A toy drone's camera is a ball that tilts between two pivots. Design its rear half. Datum: the ball's centre; x looks forward, y is the tilt axis, z is up. The front half meets it at x = 0.

- The bracket passes 22.2 mm above the centre, and the ball must clear it at every tilt.
- Pivots on the y axis: 9 mm across on the +y side, with its thrust face at y = 22.75, and 8 mm on the other, at y = -25.75. Both halves close round them.
- A 22 × 20 × 1 mm video board stands across the ball with its rear face at x = -9. It takes 1.7 mm screws at (y, z) = (-9.5, 7) and (6.5, -7), gives off up to 1 W, and needs air.
- Two 1.7 mm screws from behind, at y = -4, z = ±13.6, join the halves. The front's pins there are 3.4 mm across and 0.5 mm long.
- A servo 8.4 mm thick and 16.2 mm high, centred on z = -3.9, has mounting ears at y = 10 to 11 that must not shift toward +y; the front half stops them the other way.
- The whole camera should stay near 20 g. 100,000 a year: two cameras in each of 50,000 sets.

Everything here can be drawn along x, from the open side or from behind, which makes this a plain two-part mould in ABS, parted at the ball's equator. The wall is 0.9 mm to save weight, and the radius of 21.5 mm clears the bracket by 0.7 mm.

Hubs on both sides carry the ball out to the pivots' thrust faces. Their half bores are 9.3 and 8.3 mm, so the pivots have 0.3 mm of play. Because the joint runs through the axis, the halves simply close round them.

Two bosses rise to x = -9 for the video board. The joining screws sit in wells 3.6 mm wide with floors 1 mm thick, and shallow sockets of 3.5 mm take the front's pins and line up the halves. A rib notched for the servo's case stands just beyond its ears and stops them on that side. The air slot, under the large hub, opens into the parting face, so it needs no slide.

The part in build123d (millimetres):

```python
"""Ball back."""

import math
from build123d import *

WALL, DRAFT = 0.9, 0.7
INSIDE_RADIUS = 0.5
BOSS, PILOT, SCREW_HOLE, HEAD_ROOM, HEAD_BOSS, HEAD_FLOOR = 3.8, 1.35, 2, 3.6, 5.4, 1.5  # for 1.7 mm thread-forming screws
BALL = 21.5
BIG_HUB, SMALL_HUB = [(16, 13.4), (22.5, 11)], [(-18, 8.8), (-25.5, 7.6)]  # y, radius
NOSE_X = 23
AIR_SLOT = (19.3, -12)
BALL_SCREW = (-4, 13.6)
WIFI_X = -9
WIFI_SCREWS = [(-9.5, 7), (6.5, -7)]
SERVO = (8.4, 14.5, 16.2)
SERVO_Z = -3.9
SERVO_EAR = (10, 1, 21.2)
DRIVE_PIVOT, IDLE_PIVOT, PIVOT_PLAY, HUB_WALL, SPIGOT = 9, 8, 0.3, 1.6, 0.5
ALONG_X = Location(Plane.YZ)  # local x, y, z lie along y, z, x
ALONG_Y = Location(Plane.ZX)  # local x, y, z lie along z, x, y
CUT = Mode.SUBTRACT


def tan(degrees):
    return math.tan(math.radians(degrees))


def peg(d, root, tip, draft=DRAFT, mode=Mode.ADD):
    """A boss or hole along z: d across at its tip, wider toward its root."""
    radii = (d / 2 + abs(tip - root) * tan(draft), d / 2)[:: 1 if tip > root else -1]
    with Locations((0, 0, (root + tip) / 2)):
        if draft:
            Cone(*radii, abs(tip - root), mode=mode)
        else:
            Cylinder(d / 2, abs(tip - root), mode=mode)


def pilot(mouth, floor, d=PILOT):
    """The hole for a thread-forming screw, d across at half its depth, with its lead-in."""
    peg(d - abs(floor - mouth) * tan(DRAFT), mouth, floor, mode=CUT)
    peg(d, mouth, mouth + math.copysign(0.3, floor - mouth), 40, CUT)


def block(length, width, root, tip, corner=0, edge=0, draft=DRAFT, mode=Mode.ADD):
    """A rib, pad or pocket along z: length by width at its tip, wider toward its root; edge rounds the tip."""
    grow = abs(tip - root) * tan(draft)
    with BuildPart() as pad:
        with BuildSketch(Plane((0, 0, root), x_dir=(1, 0, 0), z_dir=(0, 0, tip - root))):
            if corner:
                RectangleRounded(length + 2 * grow, width + 2 * grow, corner + grow)
            else:
                Rectangle(length + 2 * grow, width + 2 * grow)
        extrude(amount=abs(tip - root), taper=draft)
        if edge:
            fillet(pad.edges().group_by(Axis.Z)[-1 if tip > root else 0], edge)
    add(pad.part, mode=mode)


def ball_half(side, inset=0):
    """The front (1) or back (-1) half of the ball with its two hubs, as a solid."""
    with BuildPart() as turned:
        with BuildSketch():
            Circle(BALL - inset)
            for (y0, r0), (y1, r1) in (BIG_HUB, SMALL_HUB):
                y1, r0, r1 = y1 + math.copysign(0.05, y1), r0 - 1.25 * inset, r1 - 1.25 * inset
                Polygon(*[(0, y0), (side * r0, y0), (side * r1, y1), (0, y1)][:: 1 if side * y1 > 0 else -1], align=None)
            split(bisect_by=Plane.YZ, keep=Keep.TOP if side > 0 else Keep.BOTTOM)
        revolve(axis=Axis.Y, revolution_arc=180)
    with BuildPart() as half:
        add(Rot(0, -90, 0) * turned.part)
        with Locations(ALONG_X), Locations(((BIG_HUB[1][0] + SMALL_HUB[1][0]) / 2, 0)):  # the hubs' end faces have draft
            between = BIG_HUB[1][0] - SMALL_HUB[1][0] - 2 * (HUB_WALL if inset else 0)
            block(between - 4 * BALL * tan(DRAFT), 3 * BALL, -side, 2 * side * BALL, mode=Mode.INTERSECT)
        if inset == WALL:
            ends = [f for f in half.faces() if abs(f.normal_at().Y) > 0.99]
            fillet([e for f in ends for e in f.edges() if abs(e.center().X) > 1], INSIDE_RADIUS)
    return half.part


def servo_rib(y, side):
    """A rib across the ball, notched for the servo's case."""
    with BuildPart() as rib:
        with Locations(ALONG_X), Locations((y, SERVO_Z)):
            block(1.2, SERVO_EAR[2] + 1.5, side * NOSE_X, 0)
            block(3, SERVO[2] + 0.1, 0, side * (SERVO[0] / 2 + 0.05), mode=CUT)
    return rib.part


def pivot_bores():
    with Locations(ALONG_Y):
        peg(DRIVE_PIVOT + PIVOT_PLAY, BIG_HUB[1][0] + 1, BIG_HUB[1][0] - 3.5, 0, CUT)
        peg(IDLE_PIVOT + PIVOT_PLAY, SMALL_HUB[1][0] - 1, SMALL_HUB[1][0] + 3.5, 0, CUT)


BALL_SCREWS = [ALONG_X * Pos(BALL_SCREW[0], way * BALL_SCREW[1]) for way in (-1, 1)]

with BuildPart() as fittings:
    add(servo_rib(SERVO_EAR[0] + SERVO_EAR[1] + 0.7, -1))
    with Locations(*BALL_SCREWS):
        peg(HEAD_BOSS, -BALL, 0)
    with Locations(ALONG_X), Locations(*WIFI_SCREWS):
        peg(BOSS, -BALL, WIFI_X)
with BuildPart() as back:
    add(ball_half(-1))
    add(ball_half(-1, WALL) - fittings.part, mode=CUT)
    pivot_bores()
    with Locations(*BALL_SCREWS):
        peg(HEAD_ROOM, -BALL, -HEAD_FLOOR, mode=CUT)
        peg(BOSS - 0.3, 1, -SPIGOT, 5, CUT)
        peg(SCREW_HOLE, -2, 1, 0, CUT)
    with Locations(ALONG_X), Locations(*WIFI_SCREWS):
        pilot(WIFI_X, WIFI_X - 5)
    with Locations(ALONG_X * Pos(*AIR_SLOT)):
        block(4.4, 5, 0, -2.6, mode=CUT)  # air slot under the big hub

result = back.part
```
